Behind the top doors of a switchboard, a panel has to carry control gear and keep hands from bare 400 V bars, the nearest of them 160 mm behind its front face. It stands on a steel deck between side sheets 717 mm apart, with its front face 200 mm behind the frame's face; the roof lies 264 mm above the deck and goes on last, so the panel is set in and fastened from above. The side sheets, and the frame's rails beside them, end 40 mm below the roof; over them the boxes of neighbouring cubicles, which stand at 800 mm centres, are open to one another. Its front holds a spot-welded 35 mm rail and a screwed-on 40 x 40 mm wiring duct, both 500 mm long, centred 150 and 50 mm above the deck and weighing 0.9 kg with their devices, while one bundle of wires crosses the whole width at 237 mm and another leaves the duct to the right at 67 mm; three panels go into each of 200 switchboards a year, 600 in all.

This panel is a wall first and a bracket second. It fills the height from deck to roof and leaves 1 mm to each side sheet, which keeps hands from the bars as far up as the side rails reach. Above them a panel of one width falls short: past each end it leaves an opening 40 mm high, 85 mm wide between two panels, and a hand put through it can touch live bars 180 mm away. So the topmost 39 mm, with the flange, run on 41 mm farther at each end, over the rails; the gaps left are 1 mm above a rail and 3 mm between two panels. The gear weighs under a kilogram, so galvanised sheet of 1.52 mm is enough once its top and bottom edges are folded; punching and folding suit 600 a year.

Both flanges point to the rear and leave the front free for wiring. The foot is 33 mm deep, with two screw holes 20 mm behind the front face. The top flange is only 15 mm deep, so a screwdriver passes straight down behind it to those screws.

Five strips are lanced out of the face and raised 4 mm: four along the crossing bundle and one where the wires leave the duct. Cable ties loop through them, which saves separate tie mounts.

CAD program (FreeCAD, mm):

```python
"""Control panel. Back of the top box: carries the control gear and keeps hands from the bus links.

x runs from the cubicle's left side, y from the frame's face to the rear, z from the floor; the deck's upper face is at TOP_DECK.
"""

import math
import FreeCAD as App
import Part
from FreeCAD import Vector

WIDTH = 800
HEIGHT = 2200
MIDDLE = WIDTH / 2
PANEL_T = 1.52
SMALL_PILOT = 3.3
SMALL_HOLE = 4.5
POST_W = 40
FRAME_TOP = HEIGHT - PANEL_T
TOP_DECK = 1934.5
INNER_L, INNER_R = POST_W + PANEL_T, WIDTH - POST_W - PANEL_T
FLANGE = 28
FLANGE_HOLE = 15  # depth of the top flange
WING_L, WING_H = 41, 39  # the panel's top runs on over the frame's side rails
CONTROL_Y = 200
CONTROL_DUCT_Z = 1985
CONTROL_SCREW_XS, CONTROL_FOOT_Y = (MIDDLE - 225, MIDDLE + 225), CONTROL_Y + 20
BRIDGE_L, BRIDGE_W, BRIDGE_H = 22, 5, 4  # lanced for cable ties
BOX_RUN_Z = 2172
BOX_TIE_XS = (80, 220, 440, 720)
DUCT_TIE_X = 692
DUCT_TIE_Z = 2002


def prism(points, way):
    """Extrudes the closed outline through the points."""
    return Part.Face(Part.makePolygon(points + points[:1])).extrude(way)


def fold_edges(shape, y):
    """The edges along X at the given y."""
    return [e for e in shape.Edges if e.BoundBox.XLength > 1 and abs(e.CenterOfMass.y - y) < 1e-3]


def holes(d, points, way):
    return [Part.makeCylinder(d / 2, PANEL_T, point, way) for point in points]


def tie_bridges(shape, places, t=PANEL_T):
    """Strips lanced and raised from the sheet's front face, each place as (x, z)."""
    mitre = t * math.tan(math.pi / 8) / 2

    def humps(half, y):
        section = [(-half, 0), (half, 0), (half - BRIDGE_H, BRIDGE_H), (BRIDGE_H - half, BRIDGE_H)]
        return [
            prism([Vector(x + u, y - v, z - BRIDGE_W / 2) for u, v in section], Vector(0, 0, BRIDGE_W))
            for x, z in places
        ]

    shape = shape.fuse(humps(BRIDGE_L / 2 + mitre, CONTROL_Y)).removeSplitter()
    return shape.cut(humps(BRIDGE_L / 2 - mitre, CONTROL_Y + t)).removeSplitter()


section = [
    (CONTROL_Y + FLANGE_HOLE, FRAME_TOP),
    (CONTROL_Y, FRAME_TOP),
    (CONTROL_Y, TOP_DECK),
    (CONTROL_Y + FLANGE + 5, TOP_DECK),
    (CONTROL_Y + FLANGE + 5, TOP_DECK + PANEL_T),
    (CONTROL_Y + PANEL_T, TOP_DECK + PANEL_T),
    (CONTROL_Y + PANEL_T, FRAME_TOP - PANEL_T),
    (CONTROL_Y + FLANGE_HOLE, FRAME_TOP - PANEL_T),
]
panel = prism([Vector(INNER_L + 1 - WING_L, y, z) for y, z in section], Vector(INNER_R - INNER_L - 2 + 2 * WING_L, 0, 0))
# the inside radius of the folds is one thickness
panel = panel.makeFillet(2 * PANEL_T, fold_edges(panel, CONTROL_Y))
panel = panel.makeFillet(PANEL_T, fold_edges(panel, CONTROL_Y + PANEL_T))
# below its wings the panel fits between the side sheets
panel = panel.cut([Part.makeBox(INNER_L + 1, 2 * CONTROL_Y, FRAME_TOP - WING_H, Vector(x, 0, 0)) for x in (0, INNER_R - 1)])

panel = panel.cut(
    holes(SMALL_HOLE, [Vector(x, CONTROL_FOOT_Y, TOP_DECK) for x in CONTROL_SCREW_XS], Vector(0, 0, 1))
    + holes(SMALL_PILOT, [Vector(x, CONTROL_Y, CONTROL_DUCT_Z) for x in CONTROL_SCREW_XS], Vector(0, 1, 0))
)
panel = tie_bridges(panel, [(x, BOX_RUN_Z) for x in BOX_TIE_XS] + [(DUCT_TIE_X, DUCT_TIE_Z)])

result = panel
Part.show(result)
```
